Three wires at 200 V pass from a small terminal board down through a motor's aluminium wall to its winding, and this part keeps both board and wires off the metal, before and after resin is poured round the wires. With heights from the shaft's axis and lengths from the mounting face, the window is 9 x 6.6 mm with 1.2 mm corners at height 20.5, centred 8 mm beside the axis at 43.1 mm; it narrows downward at 2° a side into a 37 mm bore, where the steel stack ends at 42.1 mm. The board, 10.2 x 5.7 x 0.8 mm, lies at height 21.3, centred at 42.65 mm, with the 0.9 mm wires 2.5 mm apart at 44.3 mm. The room above is 12.7 mm wide and ends at 46.48 mm at its floor, where a 0.5 mm fillet runs round it except where the window cuts it away; motors built a year: 50,000.

Heat, resin and 200 V call for a moulded insulator in PPS-GF40. It combines a sleeve for the window with a tray for the board.

The sleeve follows the window's 2° taper with 0.05 mm of play, so it drops in from above and draws from its mould. Its 0.8 mm wall leaves an opening of 7.3 x 4.9 mm, and the row of wires takes 5.9 mm.

Its lower end has two levels. Over the steel stack it stops 0.1 mm short of the bore's surface. Behind the stack it reaches 0.5 mm into the bore, so the wires bend past plastic and not past the aluminium edge.

The tray's floor is 0.8 mm thick and sets the board's height. A rim 1.7 mm high walls the board in on three sides with 0.05 mm of play; the front stays open. The tray is 11.9 mm wide, inside the 12.7 mm room. It ends at 46.35 mm, and there a square lower edge would ride up to 0.13 mm onto the fillet of the room's floor at both rear corners, beside the sleeve, so the tray couldn't lie flat. A 0.4 mm bevel along the lower edge, at the sides and the rear, therefore lifts it off the floor from 45.95 mm on, 0.07 mm before the fillet begins. The sleeve's taper runs on up through the tray's floor, so the bevel cuts no notch above the sleeve's wall; there the sleeve stands out 0.03 mm behind the tray, still clear of the aluminium.

The part in build123d (millimetres):

```python
"""Terminal holder. Lines the body's window down past the bore's edge, and walls the terminal board in. Its origin lies on the shaft's axis at the mounting face; y points to the rear and z up."""

import math
from build123d import *

STATOR_BORE = 37
POCKET_Z = 20.5
WINDOW_Y, WINDOW, WINDOW_R, WINDOW_DRAFT = 43.1, (9, 6.6), 1.2, 2
SLEEVE_WALL, SLEEVE_PLAY, SLEEVE_LIP, SLEEVE_RIM = 0.8, 0.05, 0.5, 1.7
SLEEVE_BEVEL = 0.4  # lifts the tray's lower edge over the fillet round the room's floor
TERMINAL_Z = POCKET_Z + SLEEVE_WALL
TERMINAL_BOARD = (10.2, 5.7)
TERMINAL_Y = 42.65
POWER_X = 8
SHEET_T, SHEETS = 0.35, 84
STACK_Y, STACK_L = 12.7, SHEETS * SHEET_T
STACK_END = STACK_Y + STACK_L


def tan(degrees):
    return math.tan(math.radians(degrees))


def outline(corners, plane=Plane.XY):
    """A closed outline through (u, v) or (u, v, corner radius)."""
    with BuildSketch(plane) as sketch:
        points = [c[:2] for c in corners]
        turn = sum(a[0] * b[1] - b[0] * a[1] for a, b in zip(points, points[1:] + points[:1]))
        Polygon(*(points if turn > 0 else points[::-1]), align=None)
        for c in corners:
            if len(c) > 2:
                fillet(sketch.vertices().sort_by_distance((c[0], c[1], 0))[0], c[2])
    return sketch.sketch


def rounded(plane, at, size, radius, grow=0.0):
    """A rounded rectangle, larger all round by grow."""
    with BuildSketch(plane) as sketch:
        with Locations(at):
            RectangleRounded(size[0] + 2 * grow, size[1] + 2 * grow, radius + grow)
    return sketch.sketch


def window(at, z, grow=0.0):
    """The section of the window from the terminal room into the bore."""
    return rounded(Plane.XY.offset(z), at, WINDOW, WINDOW_R, grow + (z - POCKET_Z) * tan(WINDOW_DRAFT))


WINDOW_AT = (POWER_X, WINDOW_Y)


def sleeve_room(top):
    with BuildPart() as room:
        loft([rounded(Plane.XY.offset(z), WINDOW_AT, [s - 2 * (SLEEVE_PLAY + SLEEVE_WALL) for s in WINDOW], WINDOW_R - 0.4, (z - POCKET_Z) * tan(WINDOW_DRAFT)) for z in (11, top)], ruled=True)
    return room.part


half, rear = TERMINAL_BOARD[0] / 2 + SLEEVE_PLAY, TERMINAL_Y + TERMINAL_BOARD[1] / 2 + SLEEVE_PLAY
front = TERMINAL_Y - TERMINAL_BOARD[1] / 2
tray = lambda grow, start: [(POWER_X - half - grow, start), (POWER_X + half + grow, start), (POWER_X + half + grow, rear + grow, 0.6 + grow), (POWER_X - half - grow, rear + grow, 0.6 + grow)]
bore = STATOR_BORE / 2
with BuildPart() as holder:
    extrude(outline(tray(SLEEVE_WALL, front), Plane.XY.offset(POCKET_Z)), amount=SLEEVE_WALL + SLEEVE_RIM)
    chamfer(holder.faces().sort_by(Axis.Z)[0].edges().sort_by(Axis.Y)[1:], SLEEVE_BEVEL)  # all but the front edge
    loft([window(WINDOW_AT, z, -SLEEVE_PLAY) for z in (11, TERMINAL_Z)], ruled=True)  # up through the tray's floor, so that the bevel doesn't notch it
    revolve(outline([(0, front - 1), (bore + 0.1, front - 1), (bore + 0.1, STACK_END + 0.5), (bore - SLEEVE_LIP, STACK_END + 1), (bore - SLEEVE_LIP, rear + 2), (0, rear + 2)]), Axis.Y, mode=Mode.SUBTRACT)
    extrude(outline(tray(0, front - 1), Plane.XY.offset(TERMINAL_Z)), amount=SLEEVE_RIM, mode=Mode.SUBTRACT)
    add(sleeve_room(TERMINAL_Z), mode=Mode.SUBTRACT)

result = holder.part
```
